Three motor leads leave a drone's sealed arm under each motor. This part closes the gap round them.

- Leads: three, silicone-covered, 1.6 mm across.
- Above: an aluminium plate 2 mm thick with a 5.5 mm hole.
- Below, on the same axis: a nylon seat 7.0 mm across and 1.6 mm deep under the plate, with a 4.4 mm bore through its floor. All three leads must pass that bore.
- On one side a motor screw's head, 5.7 mm across, hangs under the plate, 6.24 mm from that axis. Its pocket in the nylon, 6.2 mm across and 2 mm deep, breaks into the seat.
- The plate is clamped down on the nylon after the leads are threaded.
- Keeps out splashes and dust (IP54), under a hot, vibrating motor.
- The leads mustn't creep or chafe on the plate's edge.
- 1,200 a year.

Heat and the need to stretch round the leads point to silicone, and the quantity carries a small two-plate mould with three pins.

The lip is 6.4 mm across and 2 mm thick. In its 1.6 mm deep seat it is squeezed by a fifth when the plate comes down, and it spreads into the 0.3 mm round it, or the 0.19 mm at the screw's head, and a little into the bore below. Beside the screw's pocket the floor is still 0.9 mm wide, so the lip bears on an unbroken ring. That seals plate to nylon without glue.

The neck is 5.8 mm in a 5.5 mm hole and as long as the plate is thick, so it grips and lines the edge that would cut the leads. A 0.4 mm chamfer starts it in the hole.

Three 1.4 mm holes stretch over the 1.6 mm leads, sealing and holding each one. They lie on a 1.3 mm radius: the leads' outsides then reach 2.1 mm, inside the 4.4 mm bore, with 0.85 mm of rubber between holes.

The model, in CadQuery:

```python
"""Lead grommet. Seals round each lead and grips it; its lip is squeezed between the aluminium plate and the nylon seat. z = 0 is the plate's underside"""

import cadquery as cq

SEAT_T = 2
LEAD_HOLE = 5.5
GROMMET_D = 6.4
GROMMET_LIP = 2
GROMMET_HOLE = 1.4
GROMMET_CIRCLE = 1.3
GROMMET_NECK = LEAD_HOLE + 0.3


def turned(*outline):
    """A solid of revolution about Z from (radius, z) corners."""
    return cq.Workplane("XZ").polyline(outline).close().revolve(360, (0, 0, 0), (0, 1, 0))


grommet = (
    turned((0, -GROMMET_LIP), (GROMMET_D / 2, -GROMMET_LIP), (GROMMET_D / 2, 0), (GROMMET_NECK / 2, 0), (GROMMET_NECK / 2, SEAT_T - 0.4),
           (GROMMET_NECK / 2 - 0.4, SEAT_T), (0, SEAT_T))
    .copyWorkplane(cq.Workplane("XY", origin=(0, 0, SEAT_T)))
    .polarArray(GROMMET_CIRCLE, 180, 360, 3)
    .hole(GROMMET_HOLE)
)

result = grommet
```
